The last two rings on the little finger of a therapy glove hold its air bellows, and also have to protect it: when the hand rests on its edge, the soft folds must not rub on the table. 40,000 a year.

Heights are from the bellows' axis. The band to be held is 16.3 mm across, and the folds on both sides are 18 mm, with their first crests 3.9 mm from the band's middle. The bellows is soft and is threaded through from one end. When the finger bends, the folds close up on the cloth's side. Below, an ABS seat is already sewn to the cloth. It is 4.6 mm long, its floor is 9.3 mm down, and its pocket is 2.5 mm along the finger and 10.1 mm across. The pocket's walls rise 0.8 mm from the floor, and are hollowed to 20.2 mm across about the bellows' axis, so that a ring can lie between them. The bellows lifts the ring with up to 12 N.

The band sets the bore: 16.6 mm, small enough to keep the 18 mm folds from slipping back once they have been squeezed through. Both mouths flare to 18.4 mm, which leads the folds in and leaves room for the nearest ones.

The ring is 20 mm outside and 7 mm long. Toward the cloth it narrows to 4.4 mm, since the folds close up there. A foot of 2.4 x 10 mm fills the seat's pocket and is cemented in, so ring and seat are both ABS.

On top stands a lug, 3 mm wide and 6 mm long. It reaches 13.5 mm from the axis, 4.5 mm beyond the folds, and touches the table first once the hand has rolled some 40° from its edge toward its back. Squarely on the edge the lug points along the table and does nothing: there the ring's own side, 10 mm from the axis, keeps the folds off by only 1 mm.

The clip is injection moulded and parted through its middle. Bore, flanks and lug therefore all lean away from that plane.

The model, in CadQuery:

```python
"""Lug clip."""

import cadquery as cq

BAND_W = 7
CLIP_D, CLIP_BORE, CLIP_LEAD = 20, 16.6, (1.5, 0.9)  # the soft folds snap through the bore
FOOT = 10.5  # from the bellows' axis down to the cloth
CLIP_SEAT = (4.6, 12.2, 1.2, 2)
CLIP_FOOT = (2.4, 10)
LUG_W = 3
LUG_TOP = 13.5


def outline(points, plane="XY", origin=(0, 0, 0)):
    """A closed polygon to extrude or revolve."""
    return cq.Workplane(plane, origin=origin).polyline(points).close()


def ring_side():
    """Half of a clip's section as (x, radius), from its outside over the lead-in to its bore."""
    half, r, bore_r = BAND_W / 2, CLIP_D / 2, CLIP_BORE / 2
    return [(0, r), (half - 0.4, r - 0.04), (half, r - 0.3), (half, bore_r + CLIP_LEAD[1]), (half - CLIP_LEAD[0], bore_r + 0.03), (0, bore_r)]


def lug(start, end, root):
    """A guard lug along the digit, its sides leaning in toward both ends."""
    plan = [(start, -LUG_W / 2 + 0.1), ((start + end) / 2, -LUG_W / 2), (end, -LUG_W / 2 + 0.1)]
    return outline(plan + [(x, -y) for x, y in plan[::-1]], origin=(0, 0, root))


def saddle(length, width):
    """Fills the wedges under a ring."""
    block = (
        cq.Workplane("YZ")
        .center(0, 0.5 - FOOT)
        .rect(width, FOOT - 0.5, centered=(True, False))
        .extrude(length / 2, both=True)
    )
    return block.cut(cq.Workplane("YZ").circle(CLIP_D / 2 - 0.6).extrude(length, both=True))


lugged = True

half, r, side, floor = BAND_W / 2, CLIP_D / 2, ring_side(), CLIP_SEAT[2] - FOOT
flank = [(CLIP_SEAT[0] / 2 - 0.1, floor), (half + 1, 0), (half + 1, r + 1)]

part = (
    outline(side + [(-x, y) for x, y in side[-2:0:-1]])
    .revolve(360, (0, 0, 0), (1, 0, 0))
    .union(saddle(*CLIP_FOOT))
    .intersect(outline(flank + [(-x, z) for x, z in flank[::-1]], "XZ").extrude(r + 1, both=True))
)
if lugged:
    part = part.union(lug(-half + 0.5, half - 0.5, r - 0.6).extrude(LUG_TOP - r + 0.6))

result = part
```
